Seven leads climb through the hollow swing joint of a robot arm. Please design the fixed lining that keeps them off the turning gears and keeps the grease away from them.

Heights are from the base's mounting face, all on one axis:
- Fixed deck: 75 mm bore from 88 to 106. Above it is a recess 86 mm across, with its floor at 106.
- Fixed reducer face at 112, with a 78 mm bore. It is bolted on after your part is in.
- Turning gear above that, 78 mm bore, up to 274.
- Turning lip seal for a 75 mm shaft, from 276 to 286. A turning grommet closes the space at 290.

The leads form a bundle 45 mm across. Their end connectors, 34 × 15 mm, pass singly. Grease must not leak down through the deck either. The joint turns at up to 175°/s. We build 400 a year.

One turned piece does the lining, the sealing and the holding. It runs from 90 to 287 mm, so it stays inside the deck and passes right through the lip seal.

The outside is 74.96 mm, to slide into the deck and carry the seal's lip. It leaves 1.5 mm to the turning gear all round. The bore is 66 mm, which gives the 45 mm bundle room to twist and leaves a wall of about 4.5 mm.

A collar 85 mm across sits in the recess. It is wider than the reducer's 78 mm bore, so the reducer traps it with 0.2 mm to spare and no screws are needed. A groove at 98 mm holds an O-ring against the deck's bore, which stops grease there.

I turn it from thick-walled C45 tube, so little metal is bored away. Left as turned, the outside would have spiral tool marks that let grease creep under the seal's lip. So from 275 to 285 mm it is plunge-ground to Ra 0.2 to 0.8 µm, still at 74.96 mm. All edges that leads or seals pass are chamfered.

The model, in FreeCAD:

```python
"""Cable pipe."""

import FreeCAD as App
import Part
from FreeCAD import Vector

PLAY = 0.04
DECK_UNDER = 88
J1_FACE = 112
PIPE_D, PIPE_BORE, PIPE_COLLAR, PIPE_COLLAR_H, PIPE_TOP = 75, 66, 85, 6, 287


def corner(points, k):
    """A corner of a polygon, the two ways that lead from it, and its size."""
    before, here, after = (Vector(p[0], 0, p[1]) for p in (points[k - 1], points[k], points[(k + 1) % len(points)]))
    return here, (before - here).normalize(), (after - here).normalize(), points[k][2] if len(points[k]) > 2 else 0


def chamfered(points):
    """The plain corners of a polygon of (u, v) or (u, v, chamfer)."""
    found = [corner(points, k) for k in range(len(points))]
    return [p for here, back, on, size in found for p in ((here + back * size, here + on * size) if size else (here,))]


def turned(points):
    """A turned body about z, through (radius, z) or (radius, z, chamfer)."""
    profile = chamfered(points)
    face = Part.Face(Part.makePolygon(profile + profile[:1]))
    return face.revolve(Vector(0, 0, 0), Vector(0, 0, 1), 360)


PIPE_FOOT = DECK_UNDER + 2
PIPE_GROOVE = PIPE_FOOT + 8

r, bore, collar, groove = (PIPE_D - PLAY) / 2, PIPE_BORE / 2, J1_FACE - PIPE_COLLAR_H, PIPE_D / 2 - 2
pipe = turned([(bore, PIPE_FOOT, 1), (r, PIPE_FOOT, 1), (r, PIPE_GROOVE - 1.7), (groove, PIPE_GROOVE - 1.7), (groove, PIPE_GROOVE + 1.7), (r, PIPE_GROOVE + 1.7), (r, collar), (PIPE_COLLAR / 2, collar, 0.5),
               (PIPE_COLLAR / 2, J1_FACE - 0.2, 0.5), (r, J1_FACE - 0.2), (r, PIPE_TOP, 1.5), (bore, PIPE_TOP, 1.5)])  # plunge-ground from z = 275 to 285 only, under the seal's lip, to Ra 0.2 to 0.8

result = pipe
Part.show(result)
```
